- Covers the flight controller and compass in a drone's nose against rain and sun.
- Datum: craft centre at arm-axis height; y forward, z up.
- Deck below: 2 mm sheet, underside z = -17. Its side flanges stand at y = 285 to 374 and lean in 4°, with outer faces at x = ±169.2 at z = -3. Their outer bend radius is 4 mm. M3 nuts sit at y = 305 and 365, z = -3.
- Cross beam: y = 155 to 195, top z = 25. A 7 mm foam strip seals its inner face at z = 14 and wants a 5 mm gap.
- Compass: 54 mm across at y = 350, top z = 48.
- Arm roots: keep clear beyond x = ±110, up to y = 255, below z = 32.
- Propellers sweep 546 mm radius about (±672, 672).
- 120 a year.

This is a large, thin shell with no load but wind, wanted 120 times a year. Vacuum forming needs only one simple tool, and ASA stands sunlight. A 3 mm sheet draws down to about 1.6 mm.

All walls have 4° of draft, which also lays the skirts flat on the deck's leaning flanges. The roof slopes to the sides and forward to shed rain. A raised spine, 90 mm high and falling to 64, stiffens it and clears the compass. Hollow edges are rounded to 1.5 mm, as the sheet will not follow a sharp one.

After forming, a router cuts the arm openings from x = ±108 outward, to y = 274 and z = 34. It trims the skirts at z = -13, where the flanges' bends end. Four 3.4 mm holes take the screws. At 172 mm half width, the corners stay about 30 mm outside the propellers' sweep.

CAD program (CadQuery, mm):

```python
"""Nose cover."""

import math
import cadquery as cq

CLEAR = {3: 3.4, 4: 4.5, 5: 5.5, 6: 6.6, 8: 9.0}
WALL, DRAFT, COVER_LOW, COVER_Y = 1.6, 4, -20, 146
VALLEY_R = 1.5  # the sheet rounds off the tool's hollow edges
NOSE_HALF, NOSE_END, NOSE_CREST, NOSE_TOP, NOSE_SPINE = 172, 405, 215, (70, 52), (90, 64)
NOTCH_X, NOTCH_Y, NOTCH_Z, SKIRT_LOW = 108, 274, 34, -13  # openings for the arm roots
COVER_SCREWS, COVER_SCREW_Z = (305, 365), -3


def block(x, y, z):
    """A box between the limits x, y and z."""
    size = [abs(b - a) for a, b in (x, y, z)]
    return cq.Workplane("XY").box(*size).translate((sum(x) / 2, sum(y) / 2, sum(z) / 2))


def facing(point, normal):
    """A workplane at point whose z points along normal."""
    return cq.Workplane(cq.Plane(origin=point, normal=normal))


def mirrored(points):
    """The whole of an outline from its half at +x."""
    return [*points, *[(-p[0], *p[1:]) for p in points[::-1]]]


def facet(plan, roofs, radius, inset):
    """A drafted body over a convex plan, under sloping roofs (a point and a normal each), with round edges; inset moves the walls and roofs in, but not the floor, so that the shell is open below."""
    lean = math.radians(DRAFT)
    walls = []
    for a, b in zip(plan, [*plan[1:], plan[0]]):
        out = cq.Vector(b[1] - a[1], a[0] - b[0], 0).normalized() * math.cos(lean)
        walls.append(((*a, COVER_LOW), (out.x, out.y, math.sin(lean))))
    body = block((-250, 250), (-500, 500), (COVER_LOW, 120))
    for point, normal in [*walls, *roofs]:
        body = body.cut(facing(point, normal).workplane(offset=-inset).rect(2000, 2000).extrude(1000))
    return body.edges("not <Z").fillet(radius - inset)


def valleys(body):
    """The sharp hollow edges of a body."""
    solid = body.solids().val()
    hollow = []
    for edge in solid.Edges():
        middle = edge.positionAt(0.5)
        n = [face.normalAt(middle) for face in edge.ancestors(solid, "Face").Faces()]
        if len(n) == 2 and n[0].dot(n[1]) < 0.995 and solid.isInside(middle + (n[0] - n[1]).normalized() * 0.3):
            hollow.append(edge)
    return hollow


def nose_body(inset):
    """A ridged roof that falls toward the nose, with a raised spine."""
    run = NOSE_END - COVER_Y
    fall = (NOSE_TOP[0] - NOSE_TOP[1]) / run
    plan = mirrored([(NOSE_HALF - 8, COVER_Y + 1), (NOSE_HALF, COVER_Y + 9), (NOSE_HALF, NOSE_END - 20), (NOSE_HALF - 14, NOSE_END - 6)])
    roof = facet(plan, [((s * 70, COVER_Y, NOSE_TOP[0]), (s * 0.16, fall, 1)) for s in (-1, 1)], 6, inset)
    spine = facet(mirrored([(84, COVER_Y), (80, NOSE_END)]),
                  [((0, COVER_Y, NOSE_SPINE[0]), (0, 0, 1)), ((0, NOSE_CREST, NOSE_SPINE[0]), (0, (NOSE_SPINE[0] - NOSE_SPINE[1]) / (NOSE_END - NOSE_CREST), 1)),
                   *[((s * 66, COVER_Y, NOSE_SPINE[0]), (s * 1.3, 0.12, 1)) for s in (-1, 1)]], 5, inset)
    return roof.union(spine)


def skirt_screws(half):
    """Workplanes at the cover's four screws, on the outside of its skirts."""
    lean = math.tan(math.radians(DRAFT))
    return [facing((s * (half - (COVER_SCREW_Z - COVER_LOW) * lean), y, COVER_SCREW_Z), (s, 0, lean)) for s in (-1, 1) for y in COVER_SCREWS]


def trim_cover(cover, half):
    """Openings for the arm roots, the raised skirts and the screw holes."""
    for s in (-1, 1):
        cover = cover.cut(block((s * NOTCH_X, s * 200), (130, NOTCH_Y), (COVER_LOW, NOTCH_Z)))
        cover = cover.cut(block((s * NOTCH_X, s * 200), (130, 440), (COVER_LOW, SKIRT_LOW)))
    for place in skirt_screws(half):
        cover = cover.cut(place.workplane(offset=-2 * WALL).circle(CLEAR[3] / 2).extrude(2 * WALL + 1))
    return cover


body = nose_body(0)
body = body.newObject(valleys(body)).fillet(VALLEY_R)
result = trim_cover(body.cut(nose_body(WALL)), NOSE_HALF)
```
